Behind a machine's cabinet, two of three bays need a cover that service staff can take off from outside to reach a motor and wiring. From the bay's middle, the opening reaches 270 mm to each side and 230 mm up and down; slotted rails with M5 hammer nuts run along it at 250 mm above and below, and the frame ends at 270 mm. Neighbouring covers follow at 580 mm. The cabinet's fan needs air to enter low down, no finger may get in, and an earth lead with an M4 ring must be attached inside. It carries only its own weight. The hall is dry, and 80 are made a year.

A cover that lies on the frame needs no folds, since the profiles behind it keep it flat. I use plain 1.21 mm DC01 sheet, laser-cut and powder coated. It is 578 × 536 mm, so it laps 19 mm over the frame at each side and leaves 2 mm to the next cover.

Four M5 screws at ±200, ±250 mm go into the rails' slots. The hammer nuts slide along the slots, so the holes' spacing sideways needn't match anything.

Air enters through twelve slots, 110 × 5 mm, in two groups centred 100 mm below the middle. Together they open 66 cm², and 5 mm is too narrow for a finger. The laser cuts them along with the outline, at no extra set-up.

A 4 mm hole takes a pressed-in M4 stud for the earth lead, masked when the sheet is coated.

The model, in CadQuery:

```python
"""Rear panel."""

import cadquery as cq

THIN = 1.21
LENGTH = 1800
FRAME_LOW = 100
FRAME_TOP = 640
PROFILE, CORNER = 40, 50
LONG_RAIL = LENGTH - 2 * CORNER
CORNER_POST = FRAME_TOP - FRAME_LOW
RAIL_Z = (FRAME_LOW + PROFILE / 2, FRAME_TOP - PROFILE / 2)
BAY = (LONG_RAIL - 2 * PROFILE) / 3
REAR_WIDTH, REAR_HEIGHT, REAR_SCREW = BAY + PROFILE - 2, CORNER_POST - 4, 200
CLEARANCE = {3: 3.4, 4: 4.5, 5: 5.5, 6: 6.6, 8: 9, 12: 13.5}
STUD_HOLE = 4

REAR_VENTS = cq.Sketch().rarray(140, 12, 2, 6).rect(110, 5).reset().vertices().fillet(2)


def make_rear_panel():
    vents = cq.Workplane("XY", origin=(0, -100, 0)).placeSketch(REAR_VENTS).extrude(THIN)
    return (
        cq.Workplane("XY")
        .box(REAR_WIDTH, REAR_HEIGHT, THIN, centered=(True, True, False))
        .edges("|Z")
        .fillet(4)
        .faces(">Z")
        .workplane(origin=(0, 0, THIN))
        .rarray(2 * REAR_SCREW, RAIL_Z[1] - RAIL_Z[0], 2, 2)
        .hole(CLEARANCE[5])
        .pushPoints([(-110, 40)])
        .hole(STUD_HOLE)
        .cut(vents)
    )


result = make_rear_panel()
```
